This part joins a funnel to an outlet socket and carries a filter between them. Heights are from the filter's underside.

- Filter: 47 mm disc; flat forceps must reach under its edge.
- Filter support: rim 38.5 mm across, 4 mm deep; feet on a cone from −7.8 at radius 18.9 to −8.6 at radius 9.8.
- Seal ring round that rim, 38 × 2.5 mm: squeezed to 2 mm, top at 0, and kept in place when the filter is lifted.
- Funnel: male thread 53 × 2, three starts, −5.85 to +1.5; sleeve bore 49.3 mm, closed at +1.95.
- Socket: mouth 22.4 mm at −12.5, narrowing 1 in 10 on diameter, 12 mm deep; wedge in 10 mm by hand.
- Loads: 160 N on the feet; 2 N m from the funnel, held in wet gloves.
- Water; steam at 121 °C.
- 20,000 yearly.

One polypropylene moulding has to hold a thread, a seal seat and a spigot on one axis.

An inner wall carries the seal ring on a ledge at −2, which squeezes it by 0.5 mm, to 2 mm. Its 38.9 mm bore guides the support's rim. Outside it, eight lugs form a 47.3 mm seat for the filter and nip the ring by 0.35 mm against the support, so the ring stays put. Between the lugs a gutter leaves 6.7 mm beneath the filter's edge for forceps.

The floor falls 5° to the spigot, so it drains and matches the feet. The spigot tapers from 22.65 to 21.45 mm, 0.05 mm tight in the socket, and leaves 2 mm below its end for wear.

The thread is moulded on a sleeve that unscrews round a fixed core. The 24 outside ribs stop the piece turning with it, and later give wet gloves their grip. Parting and gate lie at the top bead.

The model, in FreeCAD:

```python
"""Base. Z runs up from the skirt's lower edge; the filter's underside is at Z = 17."""

import FreeCAD as App
import Part
from FreeCAD import Vector
import math

DRAFT, RIB_DRAFT = 1, 0.5
EDGE = 0.5
FINE_EDGE = 0.3
PLAY = 0.2  # a side, between moulded pieces
MOUTH_D, TAPER, SPIGOT_IN, PRESS = 22.4, 0.1, 10, 0.05  # pushed in by hand
TAKE_UP = 2  # a small, worn or steamed spigot seats up to this much deeper before anything bottoms
SKIRT_D, SKIRT_WALL, SKIRT_TAPER, BASE_H = 56, 1.3, 1, 18.5
BEAD_D, BEAD_H = 58, 1.8
RIBS, RIB_FOOT_R, RIB_HEAD_R, RIB_SINK = 24, 0.7, 0.8, 0.1
FLOOR_Z, WELL_D, WELL_Z = 8.8, 43.5, 7.6
BOSS_D, BOSS_Z, BOSS_STEP = 26, 6.8, 0.3
BASE_WALL, SUMP_Z, SUMP_SLOPE = 1.5, 9.2, 5  # the floor falls inward to the spigot
THREAD_D = 53
SEAT_D, SEAT_DEPTH = 47.3, 1.5  # filter 47 seat, between lugs that end level with the rim
LUGS, LUG_W, LUG_T, LUG_LEAD, LUG_RELIEF = 8, 1.5, 0.8, 0.5, 0.4  # forceps pass between them, under the disc's edge
CORD = 2.5
SQUEEZE = 0.5
NIP = 0.35  # the lugs wedge the O-ring against the support plate, which keeps both in the base
PLATE_D = 38.5

ORIGIN, Z_AXIS = Vector(0, 0, 0), Vector(0, 0, 1)


def spread(length, angle):
    """How far a face at that angle leans out over a length."""
    return length * math.tan(math.radians(angle))


def socket_r(depth):
    """The taper's radius at a depth below the socket's mouth."""
    return (MOUTH_D - TAPER * depth) / 2


SOCKET_DEPTH = SPIGOT_IN + TAKE_UP
ROOT_Z = BOSS_Z - BOSS_STEP
SPIGOT_Z = ROOT_Z - SOCKET_DEPTH
SPIGOT_R, ROOT_R = socket_r(SPIGOT_IN) + PRESS / 2, socket_r(-TAKE_UP) + PRESS / 2
BEAD_Z = BASE_H - BEAD_H
GUTTER_Z = FLOOR_Z + BASE_WALL
LAND_Z = BASE_H - SEAT_DEPTH  # the top of the support plate
LEDGE_Z = LAND_Z - (CORD - SQUEEZE)  # the O-ring lies here, on the base's inner wall
PLATE_R = PLATE_D / 2
SUMP_R = PLATE_R + PLAY - spread(LEDGE_Z - SUMP_Z, RIB_DRAFT)
DRAIN_R = ROOT_R - BASE_WALL
LUG_R = SEAT_D / 2 + LUG_T


def sump_z(r):
    """The height of the base's floor under the support plate."""
    return SUMP_Z - spread(SUMP_R - r, SUMP_SLOPE)


def make_section(corners, blends):
    """A face on XZ through the (r, z) corners, rounded where blends gives a corner a radius."""
    points = [Vector(r, 0, z) for r, z in corners]
    starts, ends, arcs = [], [], []
    for i, point in enumerate(points):
        radius = blends.get(corners[i], 0)
        if not radius:
            starts.append(point)
            ends.append(point)
            arcs.append(None)
            continue
        back = (points[i - 1] - point).normalize()
        ahead = (points[(i + 1) % len(points)] - point).normalize()
        half = back.getAngle(ahead) / 2
        start = point + back * (radius / math.tan(half))
        end = point + ahead * (radius / math.tan(half))
        middle = point + (back + ahead).normalize() * (radius / math.sin(half) - radius)
        starts.append(start)
        ends.append(end)
        arcs.append(Part.Arc(start, middle, end).toShape())
    edges = []
    for i, arc in enumerate(arcs):
        if arc:
            edges.append(arc)
        edges.append(Part.LineSegment(ends[i], starts[(i + 1) % len(points)]).toShape())
    return Part.Face(Part.Wire(edges))


def make_rib():
    """A grip rib with a round foot, standing on the origin."""
    corners = [(0, 0), (RIB_FOOT_R, 0), (RIB_HEAD_R, BEAD_Z + BEAD_H / 2), (0, BEAD_Z + BEAD_H / 2)]
    return make_section(corners, {(RIB_FOOT_R, 0): EDGE}).revolve(ORIGIN, Z_AXIS, 360)


def make_lug():
    """A lug on +X: its shoulder nips the O-ring, and its post centres the membrane."""
    nip_r, shelf_z, foot_z = PLATE_R + CORD - NIP, LAND_Z - LUG_RELIEF, GUTTER_Z - EDGE
    shelf = [(SEAT_D / 2, shelf_z), (nip_r, shelf_z)]
    corners = [(nip_r, foot_z), (LUG_R + spread(BASE_H - foot_z, RIB_DRAFT), foot_z), (LUG_R, BASE_H),
               (SEAT_D / 2 + LUG_LEAD, BASE_H), (SEAT_D / 2, BASE_H - LUG_LEAD), *shelf]
    ring = make_section(corners, dict.fromkeys(shelf, FINE_EDGE)).revolve(ORIGIN, Z_AXIS, 360)
    ring = ring.rotated(ORIGIN, Z_AXIS, 180)  # keeps the ring's seam off the lug
    foot_y, head_y = LUG_W / 2, LUG_W / 2 - spread(BASE_H, RIB_DRAFT)
    wedge = Part.Face(Part.makePolygon([
        Vector(0, -foot_y, foot_z), Vector(0, foot_y, foot_z),
        Vector(0, head_y, foot_z + BASE_H), Vector(0, -head_y, foot_z + BASE_H),
        Vector(0, -foot_y, foot_z),
    ])).extrude(Vector(THREAD_D / 2, 0, 0))
    return ring.common(wedge)


skirt_r = SKIRT_D / 2 - SKIRT_WALL
skirt = [(skirt_r, 0), (SKIRT_D / 2, 0)]
bead = [(SKIRT_D / 2 + spread(BEAD_Z, SKIRT_TAPER), BEAD_Z), (BEAD_D / 2, BEAD_Z), (BEAD_D / 2, BASE_H)]
gutter = [(THREAD_D / 2, BASE_H), (THREAD_D / 2, GUTTER_Z), (WELL_D / 2 + spread(LEDGE_Z - GUTTER_Z, RIB_DRAFT), GUTTER_Z)]
ledge = [(WELL_D / 2, LEDGE_Z), (PLATE_R + PLAY, LEDGE_Z)]
sump = [(SUMP_R, SUMP_Z), (DRAIN_R, sump_z(DRAIN_R))]
spigot = [(SPIGOT_R - BASE_WALL, SPIGOT_Z), (SPIGOT_R, SPIGOT_Z), (ROOT_R, ROOT_Z)]
boss = [(BOSS_D / 2, ROOT_Z), (BOSS_D / 2, BOSS_Z)]
floor = [(WELL_D / 2, WELL_Z), (WELL_D / 2, FLOOR_Z), (skirt_r - spread(FLOOR_Z, DRAFT), FLOOR_Z)]

blends = dict.fromkeys([*skirt, bead[-1], *gutter, *sump, *floor], EDGE)
blends.update(dict.fromkeys(spigot, FINE_EDGE))
section = make_section([*skirt, *bead, *gutter, *ledge, *sump, *spigot, *boss, *floor], blends)
base = section.revolve(ORIGIN, Z_AXIS, 360)
base = base.rotated(ORIGIN, Z_AXIS, 180 / LUGS + 1)  # hides the seam under a rib and a lug

# Grip ribs
rib = make_rib()
lean = App.Rotation(Vector(0, 1, 0), SKIRT_TAPER) * App.Rotation(Z_AXIS, 180)
rib.Placement = App.Placement(Vector(SKIRT_D / 2 - RIB_SINK, 0, RIB_SINK), lean)
ribs = [rib.rotated(ORIGIN, Z_AXIS, (i + 0.5) * 360 / RIBS) for i in range(RIBS)]
base = base.multiFuse(ribs).removeSplitter()

# Lugs round the seat
lug = make_lug()
lugs = [lug.rotated(ORIGIN, Z_AXIS, (i + 0.5) * 360 / LUGS) for i in range(LUGS)]
base = base.multiFuse(lugs).removeSplitter()

result = base
Part.show(result)
```
